A status lamp sits inside the sealed pod of a pool robot and has to be seen from the poolside. The window over it is also part of the pod's seal.

- Datum: floor of a recess in the pod's PC-ABS roof, 24.3 x 29.8 mm with 12 mm corners, 1 mm deep. A 14 x 19.5 mm hole in it lets the light up.
- Above, the hood has an opening of 21.4 x 26.9 mm from 4.5 mm up. A cover sheet on it narrows that to 20.6 x 26.1 mm and ends 8 mm up.
- The window should fill that opening and stand up to 2 mm above the sheet, so that it shows from the side.
- Watertight for good at 2.5 m depth (25 kPa).
- Sun, chlorinated water, knocks.
- One per robot, 50,000 a year.

It must pass light, take knocks and join PC-ABS for good. PC does all three, since it welds to PC-ABS by ultrasound, with no glue or gasket. Sun yellows plain PC and makes it brittle, so the grade must be UV-stabilised.

A flange of 24 x 29.5 mm, 1.8 mm thick, drops into the recess. Under it runs a pointed ridge 0.4 mm high, which melts first and makes the seal all round the hole. Water pressure on the 450 mm² inside the ridge presses the flange onto its seat with about 11 N, so depth helps the weld.

The window rises from the flange at 20 x 25.5 mm, about 0.3 mm clear of the cover sheet at each side. Its top ends about 1 mm above the sheet, with a 0.6 mm rounded edge.

It is hollow from below, with a 1.8 mm roof. That avoids sink marks in a block 9 mm high. At 25 kPa the roof sees about 1 MPa.

The model, in CadQuery:

```python
"""Lens. Heights are measured from the ground under the robot; the recess floor, the brief's datum, is at z = 167."""

import math
import cadquery as cq

RIB = 1.8
DRAFT = 1
WELD_RIDGE = 0.4  # energy director; a welded piece is drawn standing on it, before the horn melts it flat
LENS = (20, 25.5, 9.9)
LENS_TOP = 176.2
POD_TOP = 168


def grown(size, by):
    """A (width, length, corner radius), larger all round."""
    return (size[0] + 2 * by, size[1] + 2 * by, size[2] + by)


def outline(size, z):
    width, length, radius = size
    return cq.Sketch().rect(width, length).vertices().fillet(radius).moved(cq.Location(cq.Vector(0, 0, z)))


def prism(size, z0, z1, draft=DRAFT):
    """That outline at z0, narrowing by the draft on its way to z1."""
    end = grown(size, -abs(z1 - z0) * math.tan(math.radians(draft)))
    return cq.Workplane("XY").placeSketch(outline(size, z0), outline(end, z1)).loft(ruled=True)


def weld_ridge(size, z):
    """An energy director that hangs from z along that outline."""
    return prism(grown(size, 0.47), z, z - WELD_RIDGE, draft=40).cut(
        prism(grown(size, -0.47), z, z - WELD_RIDGE, draft=-40)
    )


LENS_SEAT, LENS_FLANGE = POD_TOP - 0.6, 2

result = (
    prism(grown(LENS, LENS_FLANGE), LENS_SEAT, LENS_SEAT + RIB)
    .union(prism(grown(LENS, 0.1), LENS_SEAT + RIB, LENS_TOP))
    .faces(">Z")
    .edges()
    .fillet(0.6)
    .cut(prism(grown(LENS, -1.6), LENS_SEAT, LENS_TOP - RIB))
    .union(weld_ridge(grown(LENS, 0.3), LENS_SEAT))
)
```
